Two of these beams join the frame's front and rear corners, falling 10° toward the nose. Datum: the beam's middle, x forward, z up, both level, in mm.

- Ends, x = ±178: corner spigots 25.8 wide, 55.5 high, 36 long. M5 bolts cross them at x = ±154, 17 above and below the sloping centre line.
- Sides, 4.2 mm tapping screws: arm clips at (66.2, −21.1), (61.2, 2.4), (−66.2, 21.1), (−61.2, −2.4); battery guide at (−134, 38), (−134, 8); hopper cradle at (10, −16), (96, −16).
- Top, same screws: load cell at x = −63 and −37. Its lead enters at x = −16, through a grommet for a 6 mm hole.
- Underside: hose union, same screw, at x = −35, 6 outward of centre; hopper latch on an M6 thread at x = 40.

Four leads, 2 to 6 mm thick, run from end to end, and the load cell's comes in from the front end. Full thrust, 240 N at 0.7 m, bends the beam with 168 N m. Expect rain and fertiliser. 40,000 a year.

The leads need a way through and the spigots need a socket, so this is a box section: 6061-T6, 60 × 30 mm with 2 mm walls. Inside it measures 56 × 26 mm, which leaves the spigots 0.5 and 0.2 mm of play for glue.

The section modulus is 5,317 mm³, so 168 N m gives 32 MPa. The largest hole in a stressed wall is the 9 mm one for the latch's rivet nut. With a stress factor of about 3.4 on the full section's stress, for 9 mm in a 30 mm wall, its edge sees some 110 MPa, against a yield of 240.

The bar is sawn 10° off square, 361 mm long on its centre line, so that its ends stand upright against the corners. All holes are drilled in one jig. Those in the sides go through both walls, and the union has a hole on each side of the centre, so one beam serves left and right. Anodising protects it from fertiliser.

The side holes' far walls stay open, and what gets in runs down to the glued front spigot. Without a drain it would stand there some 20 mm deep, up to the leads' way through the spigot. A 5 mm hole in the underside at x = 135, just short of the spigot, lets it out and leaves no more than about 2 mm.

The model, in CadQuery:

```python
"""Side beam, drawn about its middle with x along its sloping centre line, so turned 10 degrees from the brief's level axes.

The places of the side holes and of the load cell's screws are first worked out in the aircraft's level axes, where the beam's middle is at z = FRAME_Z.
Those of the holes square to the top and underside are given in the beam's own axes.
"""

import math
import cadquery as cq

BOTH = (1, -1)

CLEAR = {3: 3.4, 4: 4.5, 5: 5.5, 6: 6.6}
PILOT = {2.9: 2.3, 4.2: 3.3}
CORNER_X, CORNER_Y, FRAME_Z, CORNER_STEP, FRAME_SLOPE = 208, 168, 562, 38, 10
ARM_ANGLE = 45
BEAM_W, BEAM_H, BEAM_WALL, BEAM_R = 30, 60, 2, 2
SHOULDER = 30
SPIGOT_RIB = 54  # from the corner: the solid rib that a beam's bolts clamp
SIDE_BOLTS = [(-SPIGOT_RIB, -17), (-SPIGOT_RIB, 17)]  # from the corner, and over the beam's centre line
CELL_LEAD_D = 6
CELL_X = -50
CELL_SCREW = 13
CELL_LEAD_X = -22
PAD, HINGE_LEAN, FOLD = 23, 7, 134
BORE_CROSS = 45  # where the arm's axis crosses the hinge's middle plane
HINGE_AT = (36, -27)
CLIP_X = 76
CLIP_SCREWS = (48, 72)
BATTERY_X, BATTERY_Z = -134, 636
GUIDE_SCREWS = (-36, -66)
CRADLE_Z = 546
CRADLE_SCREWS = (10, 96)
UNION_X = -30
HOLD_X = 46
RIVET_NUT_HOLE = 9
DRAIN_X, DRAIN_D = 142, 5  # just short of the front spigot, where the beam is lowest


def pos(x, y, z):
    return cq.Location((x, y, z))


def turn(axis, degrees):
    return cq.Location((0, 0, 0), axis, degrees)


Y, Z = (0, 1, 0), (0, 0, 1)
FORK = turn(Z, -ARM_ANGLE) * pos(PAD, 0, -BORE_CROSS * math.sin(math.radians(HINGE_LEAN))) * turn(Y, -HINGE_LEAN)  # on the right front corner block
BORE = pos(BORE_CROSS, 0, 0) * turn(Y, 90 + HINGE_LEAN)  # at the arm's root, z along the arm
HINGE = pos(*HINGE_AT, 0)
FOLDED = cq.Plane(
    pos(CORNER_X, -CORNER_Y, FRAME_Z - CORNER_STEP) * FORK * HINGE * turn(Z, -FOLD) * HINGE.inverse * BORE
)

# where the folded arm's axis passes the clip, and its pitch there
clip_slope = FOLDED.zDir.z / FOLDED.zDir.x
clip_z = FOLDED.origin.z + (CLIP_X - FOLDED.origin.x) * clip_slope
clip_pitch = math.atan(clip_slope)

# side holes in level axes, from the beam's middle
slope = math.tan(math.radians(FRAME_SLOPE))
bolts = [(CORNER_X + x, z - (CORNER_X + x) * slope) for x, z in SIDE_BOLTS]
clips = [
    (CLIP_X - y * math.sin(clip_pitch), clip_z + y * math.cos(clip_pitch) - FRAME_Z)
    for y in CLIP_SCREWS
]
bolts = [(x * end, z * end) for x, z in bolts for end in BOTH]
screws = [(x * end, z * end) for x, z in clips for end in BOTH]
screws += [(BATTERY_X, BATTERY_Z + z - FRAME_Z) for z in GUIDE_SCREWS]
screws += [(x, CRADLE_Z - FRAME_Z) for x in CRADLE_SCREWS]

bolt_holes = cq.Workplane("XZ").pushPoints(bolts).circle(CLEAR[5] / 2).extrude(BEAM_W, both=True)
screw_holes = cq.Workplane("XZ").pushPoints(screws).circle(PILOT[4.2] / 2).extrude(BEAM_W, both=True)

# the load cell's screws stand upright and pass the top wall only
cell_holes = (
    cq.Workplane("XY")
    .pushPoints([(CELL_X - CELL_SCREW, 0), (CELL_X + CELL_SCREW, 0)])
    .circle(PILOT[4.2] / 2)
    .extrude(BEAM_H)
)

# mitred upright
between_corners = cq.Workplane("XY").box(2 * (CORNER_X - SHOULDER), 2 * BEAM_W, 4 * BEAM_H)

beam = (
    cq.Workplane("XY")
    .box(2 * CORNER_X, BEAM_W, BEAM_H)
    .edges("|X")
    .fillet(BEAM_R)
    .cut(cq.Workplane("XY").box(2 * CORNER_X, BEAM_W - 2 * BEAM_WALL, BEAM_H - 2 * BEAM_WALL))
    .intersect(between_corners.rotate((0, 0, 0), Y, -FRAME_SLOPE))
)
for holes in (bolt_holes, screw_holes, cell_holes):
    beam = beam.cut(holes.rotate((0, 0, 0), Y, -FRAME_SLOPE))

# holes square to the underside and the top, through one wall
underside = cq.Workplane("XY", origin=(0, 0, -BEAM_H / 2 - 1))
top = cq.Workplane("XY", origin=(0, 0, BEAM_H / 2 + 1))
result = (
    beam
    .cut(underside.pushPoints([(UNION_X, -6), (UNION_X, 6)]).circle(PILOT[4.2] / 2).extrude(5))
    .cut(underside.center(HOLD_X, 0).circle(RIVET_NUT_HOLE / 2).extrude(5))
    .cut(underside.center(DRAIN_X, 0).circle(DRAIN_D / 2).extrude(5))
    .cut(top.center(CELL_LEAD_X, 0).circle(CELL_LEAD_D / 2).extrude(-5))
)
```
